A track tensioner's spring must stay preloaded when the belt is off, or it would fly apart in the workshop. This rod runs through the spring, cages it and limits its recoil.

Datum: front face of the grease cylinder's ram; distances forward along the axis.

- Ram: M20 thread, 34 mm deep, in its face.
- Spring: from 0 to 290 mm, 69 mm inside, 346 mm free, preload 25.6 kN.
- Cross plate at the spring's front: from 290 to 310 mm, with a 25 mm hole. It must slide back 30 mm and then stop dead.
- An M20 lock nut, 24 mm high, holds the cross plate from the front.
- Shock loads at the stop. 240 a year.

With the belt off, the rod carries the whole preload in tension. I turn it from 42CrMo4, bought quenched and tempered, and zinc plate it.

Both ends are M20 and 28 mm long: that fits the ram's thread and passes right through the lock nut. The thread reliefs, 16.4 mm across, are the weakest section: 25.6 kN / 211 mm² = 121 MPa.

The shank is 34 mm thick from 0 to 260 mm. Its front shoulder stands 30 mm behind the cross plate and is the recoil stop; its back shoulder seats on the ram. From 260 to 310 mm it is 24.8 mm across, so the cross plate slides with 0.2 mm of play.

The rod ends at 338 mm, short of the free spring's 346. The spring must therefore be squeezed in a press before the nut goes on.

The model, in FreeCAD:

```python
"""Spring rod. Keeps the spring preloaded; its shoulder ends the recoil."""

import FreeCAD as App
import Part
from FreeCAD import Vector

SPRING_L = 290
YOKE_T = 20
RECOIL = 30
ROD_HOLE = 25


def turned(profile):
    """A piece of revolution about z, from corners (r, z)."""
    points = [Vector(r, 0, z) for r, z in profile]
    face = Part.Face(Part.makePolygon(points + points[:1]))
    return face.revolve(Vector(0, 0, 0), Vector(0, 0, 1), 360)


def sleeve(d, bore, z0, z1):
    return turned([(bore / 2, z0), (d / 2, z0), (d / 2, z1), (bore / 2, z1)])


ROD_STOP, ROD_NUT, ROD_THREAD, RELIEF_D, RELIEF_W = SPRING_L - RECOIL, SPRING_L + YOKE_T, 28, 16.4, 6  # DIN 76 reliefs
SPRING_ROD_FRONT = [(17, ROD_STOP), (ROD_HOLE / 2 - 0.1, ROD_STOP), (ROD_HOLE / 2 - 0.1, ROD_NUT), (10, ROD_NUT), (10, ROD_NUT + ROD_THREAD - 2), (8, ROD_NUT + ROD_THREAD)]
SPRING_ROD_BACK = [(8, -ROD_THREAD), (10, 2 - ROD_THREAD), (10, 0), (17, 0)]

rod = turned([(0, -ROD_THREAD)] + SPRING_ROD_BACK + SPRING_ROD_FRONT + [(0, ROD_NUT + ROD_THREAD)])
for z in (-RELIEF_W, ROD_NUT):
    rod = rod.cut(sleeve(21, RELIEF_D, z, z + RELIEF_W))

result = rod.removeSplitter()
Part.show(result)
```
